- Holds a folding drone arm open: one hand draws the hinge's two halves together and locks them.
- Datum: the lever's pivot. x runs out along the arm, y away from the tube; mm.
- Pivot: an 8 mm pin between lugs at least 10.6 apart, on the inner half.
- On the outer half, another 8 mm pin lies at (28, 1.5) when shut. It is a 0.8 mm eccentric, turned to set the pull and locked by a nut. It must be pulled toward the pivot with 3 kN, and with 3.6 kN at full thrust.
- Vibration mustn't open it.
- The tube's axis is at y −43. Tube 50.8 across; a 58 mm collar from x 94.5 to 106.5. The hinge's sleeves, up to 60.8 across, cover the tube from x −66 to 94; their flanges reach y −11.5 from x 8 to 20.
- From x 107 to 137 a safety catch closes over the tail; there the lever must stay below y −7.
- Dirt, rain, gloves. 32,000 a year.

A hook that pulls past dead centre locks itself. The pin rests 1.5 mm beyond the line through the pivot, 28 mm away, which is 3°; tension then holds the lever shut. A ramp at the hook's mouth draws the pin in as the lever closes.

The neck over the hook's throat decides the size. It is 10 mm thick and 17.8 mm high, and the pull passes 13 mm from its middle. At 3.6 kN, tension and bending add up to about 110 MPa. The throat's tight corners raise that at the edge, to roughly 200 MPa; 6061-T6 yields at about 275 MPa. Both corners are therefore forged with 4 mm: one of 2 mm on the pivot's side would bring the edge to 260 MPa, only just under the yield, and the throat has room for the larger one.

Forging suits the curved outline and the volume. Only the hook's face is milled, and the pivot is reamed to 8.03 mm. Hard anodising slows the wear of the face that slides on steel, but can't stop it: at 3 kN the pin's line of contact presses with about 1200 MPa, and the alloy beneath starts to yield at about 500. Wear slackens the pull, so the outer pin must then be turned to restore 3 kN.

The tail reaches 166 mm from the pivot for leverage. Under the catch it is thinned to 5.4 mm, with its outside at y −8. Past the catch its tip turns outward, until its underside is at y 2.5. That leaves 20 mm over the tube for a gloved finger; with the underside at y −8 there would be only 9.6 mm. The last 12 mm run parallel to the tube, so that the finger doesn't slip off the slope.

The model, in CadQuery:

```python
"""Lock lever. Its hook's ramp draws the hinge shut; the lock pin then lies 3 degrees past dead centre."""

import math
import cadquery as cq

FORGE_DRAFT = 3
LOCK_Z = 14
LOCK_PIN_D = 8
LEVER_THICK = 10
OVER_CENTRE = 1.5
THROAT_D, THROAT_TOP = 7.938, LOCK_PIN_D / 2 + OVER_CENTRE
THROAT_X, LEVER_HOLE_D = 2 * LOCK_Z + (LOCK_PIN_D - THROAT_D) / 2, LOCK_PIN_D + 0.03


def outline(*points):
    """A closed wire through corners (x, y) or (x, y, radius)."""
    spots, ends = [cq.Vector(*p[:2]) for p in points], []
    for k, point in enumerate(points):
        here = spots[k]
        back = (spots[k - 1] - here).normalized()
        on = (spots[(k + 1) % len(spots)] - here).normalized()
        radius, half = point[2] if len(point) > 2 else 0, back.getAngle(on) / 2
        reach = radius / math.tan(half)
        crown = here + (back + on).normalized() * (radius / math.sin(half) - radius) if radius else None
        ends.append((here + back * reach, crown, here + on * reach))

    wire = cq.Workplane("XY").moveTo(ends[-1][2].x, ends[-1][2].y)
    for start, crown, end in ends:
        wire = wire.lineTo(start.x, start.y)
        if crown is not None:
            wire = wire.threePointArc((crown.x, crown.y), (end.x, end.y))
    return wire.close()


def lock_lever_forging():
    """x runs from the pivot along the outer arm, y away from the tube. The tip stands 20 off the tube, for a gloved finger."""
    hook = 2 * LOCK_Z + LOCK_PIN_D / 2 - 0.8
    edge = [(-19.5, 9, 3), (-19.5, 0, 3), (-6, -9, 8), (12, -9, 3), (21, -2, 2), (22, THROAT_TOP + 0.2, 4), (hook, THROAT_TOP + 0.2, 4), (hook, -5), (hook + 3, -10.5, 1.5), (50, -10.5, 6), (70, -8, 20), (96, -11, 8), (102, -13.4, 5),
            (143, -13.4, 8), (152, 2.5, 4), (166, 2.5, 2), (166, 7.9, 2), (149, 7.9, 8), (140, -8, 4), (106, -8, 2), (102, 0, 4), (42, 23.5, 24), (14, 23.5, 24)]
    return outline(*edge).extrude(LEVER_THICK / 2, taper=FORGE_DRAFT).mirror("XY", union=True)


throat = (
    cq.Workplane("XY")
    .center(THROAT_X, THROAT_TOP - 12)
    .slot2D(24, THROAT_D, 90)
    .extrude(6, both=True)
)
lever_hole = cq.Workplane("XY").circle(LEVER_HOLE_D / 2).extrude(LEVER_THICK, both=True)

result = lock_lever_forging().cut(throat).cut(lever_hole)
```
